One part hangs the filter element under an air regulator's body and guides the valve poppet above it. With zero at the underside of a clamped swirl ring (24.3 to 29 mm across, 4 mm high), the body offers an M24 x 1 thread from 4 to 10.5 mm, where a valve seat's 22.5 mm flange must not drop. The poppet's 15.5 mm head ends at 5.2 mm, and the O-ring on its 11.8 mm tail seals at -3.8 mm, on nearly the valve's 12.4 mm closing line; it moves 2.5 mm down against a 6.5 mm spring standing at -15 mm. The element, 21 to 28 mm across and 45 mm long, starts at -4 mm, clamped by a baffle with an 18.5 mm M8 stud; filtered air needs more than 87 mm², the tail's guide sees 16 bar outside and none inside, at -10 to 60 °C; 60,000 yearly.

Everything here shares one axis, so a single acetal moulding replaces several aligned parts, and the poppet's O-ring slides on its smooth surface.

A cup in the middle guides the tail. Its bore is 12 mm at the floor and, with draft, 12.2 mm at the O-ring, close to the valve's closing line. The 1.36 mm wall sees 1.6 × 7.5/1.36 = 9 MPa at 16 bar.

Four ribs, 1.8 mm thick, carry the cup and centre the element. Between cup and flange they leave 125 - 17 = 108 mm² for the air, more than the 87 mm² asked.

The threaded sleeve ends 0.3 mm below the valve seat and retains it without load. The 29 mm flange clamps the swirl ring above and seats the element below.

A hexagonal post takes a 12 mm spanner and the baffle's stud. It stops 2.5 mm short of the element's end, so the baffle tightens on the element.

The part in build123d (millimetres):

```python
"""Filter holder. Origin: the flange's top. The cup in its middle guides the poppet."""

from math import radians, tan
from build123d import *

HOLDER_D = 24
M8 = 8
SPIGOT_D = 29
LEAD_IN = 0.5
HOLDER_H, HOLDER_BORE, HOLDER_FLANGE, CUP_D, CUP_BORE, CUP_TOP, CUP_FLOOR = 10.2, 19.6, 4, 15, 12, 1, -15
ELEMENT_BORE = 21
ELEMENT_H = 45
POST_THREAD = 18
POST_AF = 12
POST_END = HOLDER_FLANGE + ELEMENT_H - 2.5


def section(*corners, plane=Plane.XZ):
    """A closed outline from corners (radius, height); a third number rounds that corner."""
    with BuildSketch() as outline:
        with BuildLine():
            Polyline(*[corner[:2] for corner in corners], close=True)
        make_face()
        for x, y, radius in (corner for corner in corners if len(corner) == 3):
            fillet(outline.vertices().sort_by_distance((x, y, 0))[0], radius)
    return plane * outline.sketch


def hexagon(across_flats, z=0, corner=0, rotation=0):
    with BuildSketch(Plane.XY.offset(z)) as outline:
        RegularPolygon(across_flats / 2, 6, major_radius=False, rotation=rotation)
        if corner:
            fillet(outline.vertices(), corner)
    return outline.sketch


def lean(length, degrees=0.6):
    """How far a drafted wall moves over its length."""
    return length * tan(radians(degrees))


thread, bore, cup, slide, under = HOLDER_D / 2, HOLDER_BORE / 2, CUP_D / 2, CUP_BORE / 2, CUP_FLOOR - 2.5
with BuildPart() as holder:
    revolve(section((bore, 0), (bore + 0.2, HOLDER_H), (thread - LEAD_IN, HOLDER_H), (thread, HOLDER_H - LEAD_IN), (thread, 0), (SPIGOT_D / 2, 0),
                    (SPIGOT_D / 2 - 0.03, -HOLDER_FLANGE), (bore + 0.1, -HOLDER_FLANGE)))
    with BuildSketch():  # four ribs carry the cup and centre the element
        with PolarLocations((ELEMENT_BORE - 0.4) / 4, 4, 45):
            Rectangle((ELEMENT_BORE - 0.4) / 2, 1.8)
        Circle(slide + 0.5, mode=Mode.SUBTRACT)
    extrude(amount=CUP_FLOOR, taper=0.6)
    revolve(section((0, CUP_FLOOR), (slide, CUP_FLOOR, 0.8), (slide + lean(CUP_TOP - CUP_FLOOR, 0.5), CUP_TOP - 1), (slide + 0.6, CUP_TOP), (cup - 0.1, CUP_TOP),
                    (cup, 0), (cup - 0.16, under, 0.3), (0, under)))
    extrude(hexagon(POST_AF - 0.1, -POST_END, corner=1), POST_END + under, taper=-0.5)
    revolve(section((0, -POST_END), (M8 / 2, -POST_END), (M8 / 2, POST_THREAD - POST_END), (3.3, POST_THREAD - POST_END), (3.1, under, 0.8), (0, under)), mode=Mode.SUBTRACT)

result = holder.part
```
